Damp shop air enters a filter bowl from above. This part spins it so that the water is flung out, carries the filter element, and leads the filtered air up to the valve.

Depths count from the face of a 14 mm boss under the regulator's body.

- Body: M10 x 1 thread in the boss, 6.5 mm deep. Two 4 mm inlet holes open into the hollow round the boss. Wet and filtered air must stay apart.
- Bowl: inner radius 13.8 mm at 4 to 8 mm down.
- Valve: 4.5 mm seat round a 2 mm stem. Its spring, 5 mm across, needs a central support 3 mm down.
- Element: 18.5 mm outside, 13 mm bore, 13.5 mm high, top at 10 mm.
- A baffle below the element is held by a central 2.9 mm tapping screw from below, whose tip reaches 6.4 mm depth.
- Flow 230 l/min, up to 9 bar, with water.
- 4,000 a year.

Slanted blades, a thread and a passage in one small piece call for moulding. I choose acetal, which water does not corrode.

Eight blades stand on a 20 mm rim and reach a radius of 13.2 mm, at least 0.5 mm from the bowl. Each slants by about 42° and covers 5 mm of the circumference. The blades start at least 7.8 mm apart, so they do not overlap from above and the mould can open along the axis.

The hub is 13.4 mm across at the top. Its shoulder closes against the boss round the thread, which keeps wet and filtered air apart. Below the rim, a 12.8 mm spigot centres the element.

A 1.6 mm web across the 10 mm passage carries a 6 mm boss. Its top supports the valve's spring, and a 2.4 mm hole from below takes the baffle's screw. About 78 - 28 - 6 = 44 mm² stays open beside them, over three times the 12.8 mm² of the valve's seat.

The part in CadQuery (millimetres):

```python
"""Swirl vane. The blades on its rim spin the incoming air; its hub carries the element and leads the filtered air up to the poppet.

z points up, and the face of the regulator's boss lies at z = -14.
"""

from math import radians, tan
import cadquery as cq

ROOT_R = 0.6
VANE_THREAD = 10
BOWL_LEDGE = -14
ELEMENT_BORE = 13
ELEMENT_TOP = -24
ELEMENT_SPIGOT = ELEMENT_BORE / 2 - 0.1
VANE_BOSS_L = 12.5
VANE_SEAT, VANE_THROAT, VANES, VANE_RADII, VANE_BLADE = -17, (3.65, -15), 8, (10, 13), [(-2.5, -22), (-0.7, -22), (2.5, -18.5), (0.7, -18.5)]


def rod(d, start, length, way=1, draft=0):
    """A round boss or pin from a height on the axis, up (way 1) or down (way -1)."""
    end_r = d / 2 - length * tan(radians(draft))
    return cq.Workplane(obj=cq.Solid.makeCone(d / 2, end_r, length, cq.Vector(0, 0, start), cq.Vector(0, 0, way)))


foot, (rim, tip), brim = ELEMENT_TOP - 1.5, VANE_RADII, VANE_BLADE[2][1]

blade = cq.Workplane("YZ", origin=(rim - 1, 0, 0)).polyline(VANE_BLADE).close().extrude(tip - rim + 1)

# it carries the spring's seat
bridge = (
    cq.Workplane("XY", origin=(0, 0, VANE_THROAT[1]))
    .rect(11, 1.6)
    .extrude(foot - VANE_THROAT[1], taper=1)
    .cut(cq.Workplane("XY", origin=(0, 0, VANE_SEAT)).circle(6.4 / 2).extrude(VANE_THROAT[1] - VANE_SEAT))
)

points = [
    (3.75, BOWL_LEDGE + 5), (VANE_THREAD / 2, BOWL_LEDGE + 5), (VANE_THREAD / 2, BOWL_LEDGE), (6.7, BOWL_LEDGE), (6.9, ELEMENT_TOP + 2),
    (rim - 1.5, ELEMENT_TOP + 2), (rim - 1.4, brim), (rim - 0.1, brim), (rim, ELEMENT_TOP), (ELEMENT_SPIGOT, ELEMENT_TOP), (ELEMENT_SPIGOT - 0.1, foot),
    (5.2, foot), (5, VANE_SEAT + 0.5), VANE_THROAT,
]
section = (
    cq.Sketch()
    .polygon(points + points[:1])
    .vertices(cq.selectors.BoxSelector((6.8, ELEMENT_TOP + 1.9, -1), (rim - 1.4, ELEMENT_TOP + 2.1, 1)))
    .fillet(ROOT_R)
    .reset()
    .vertices(cq.selectors.NearestToPointSelector((5, VANE_SEAT + 0.5, 0)))
    .fillet(1)
    .reset()
)
part = cq.Workplane("XZ").placeSketch(section).revolve(360, (0, 0, 0), (0, 1, 0))
for i in range(VANES):
    part = part.union(blade.rotate((0, 0, 0), (0, 0, 1), i * 360 / VANES))

result = (
    part.union(rod(6, VANE_SEAT, VANE_BOSS_L, -1, draft=1))
    .union(bridge)
    .cut(rod(2.4, VANE_SEAT - VANE_BOSS_L, VANE_BOSS_L - 1, draft=0.5))
)
```
